- Job: swings a hook that holds the end of a row of cartons. An air cylinder folds it 27° outward to free the row.
- Datum: the pivot, an 8 mm pin between two cheeks 17.8 mm apart. x points outward, y up.
- Cylinder: its clevis, with a 16.4 mm slot and an 8 mm pin, stands at x = 5.8, y = 56.5 when the hook is shut. It pushes with 295 N, at 24° above level.
- Hook: a stainless rod, 11.1 mm thick, whose top lies 28 mm below the pivot. It leans 2° inward and reaches about 430 mm below the pivot.
- It works close to food cartons, among dust, and is wiped down.
- 600 a year, two on each gripper.

The cylinder's push acts 49 mm from the pivot and gives 14.5 N m. At the pivot's hole the lever is about 19 mm wide, and sees 14,500 / 884 = 16 MPa. So fit and welding settle its sizes, more than strength does.

Plate of 15.88 mm leaves 0.25 mm on each side in the clevis and 1 mm between the cheeks. Its long bearing on the pivot's pin keeps the hook from wobbling. It is also thicker than the rod, so the rod's end stands wholly on the lever's 19 mm foot, with a ledge all round for the weld.

The rod is stainless, so the lever is 304 too: the two weld together and need no paint that could flake on to cartons. The upper end narrows to 16 mm, with 4 mm of steel beside the pin.

The outline is plasma-cut. Rolled plate can come 1 mm or more over its size, and the clevis has only 0.5 mm to spare, so the top 25 mm of the lever is then milled on both faces to 15.88 mm. After that the lever is tumbled to take off its edges. Both 8 mm holes are reamed after the hook is welded on, so the weld's pull can't shift them.

The model, in CadQuery:

```python
"""Hook lever. The origin is the middle of the face where the gripper meets the robot, so the pivot stands at x = 636, y = -24."""

import math
import cadquery as cq


def polar(radius, angle, about=(0, 0)):
    return about[0] + radius * math.cos(math.radians(angle)), about[1] + radius * math.sin(math.radians(angle))


def heading(a, b):
    return math.degrees(math.atan2(b[1] - a[1], b[0] - a[0]))


HOOK_PIVOT, HOOK_CYLINDER_PIVOT, HOOK_CYLINDER_RISE = (636, -24), (470, -44), 24
HOOK_STROKE, HOOK_CYLINDER_LONG, HOOK_ROD_SHOULDER, CLEVIS_NUT, CLEVIS_LONG = 25, 101, 23, 5, 34  # ISO 6432, bore 25
HOOK_TOP = polar(HOOK_CYLINDER_LONG + HOOK_STROKE + HOOK_ROD_SHOULDER + CLEVIS_NUT + CLEVIS_LONG, HOOK_CYLINDER_RISE, HOOK_CYLINDER_PIVOT)
HOOK_LEAN = 2
LEVER_THICK, LEVER_WIDE, LEVER_TIP, LEVER_TAIL = 15.88, 19, 16, 28
HOOK_ROOT = cq.Location((*HOOK_PIVOT, 0), (0, 0, 1), -HOOK_LEAN) * cq.Location((0, -LEVER_TAIL, 0))
PIN_D = 8


def hook_lever_outline():
    arm = cq.Location((*HOOK_TOP, 0), (0, 0, 1), heading(HOOK_PIVOT, HOOK_TOP) - 90)
    corner = lambda at, x, y: (at * cq.Location((x, y, 0))).toTuple()[0][:2]
    left, right = ([corner(HOOK_ROOT, s * LEVER_WIDE / 2, 0), corner(HOOK_ROOT, s * LEVER_WIDE / 2, LEVER_TAIL + 6),
                    corner(arm, s * LEVER_TIP / 2, LEVER_TIP / 2)] for s in (-1, 1))
    return (
        cq.Sketch()
        .polygon([*left, *right[::-1], left[0]])
        # the bends beside the pivot
        .vertices()
        .filter(lambda v: HOOK_PIVOT[1] < v.Center().y < HOOK_TOP[1])
        .fillet(60)
        .reset()
        # the tip
        .vertices()
        .filter(lambda v: v.Center().y > HOOK_TOP[1])
        .fillet(7)
        .reset()
    )


result = (
    cq.Workplane("XY")
    .placeSketch(hook_lever_outline())
    .extrude(LEVER_THICK)
    # reamed pin holes
    .faces(">Z")
    .workplane(origin=(0, 0, 0))
    .pushPoints([HOOK_PIVOT, HOOK_TOP])
    .hole(PIN_D)
)
```
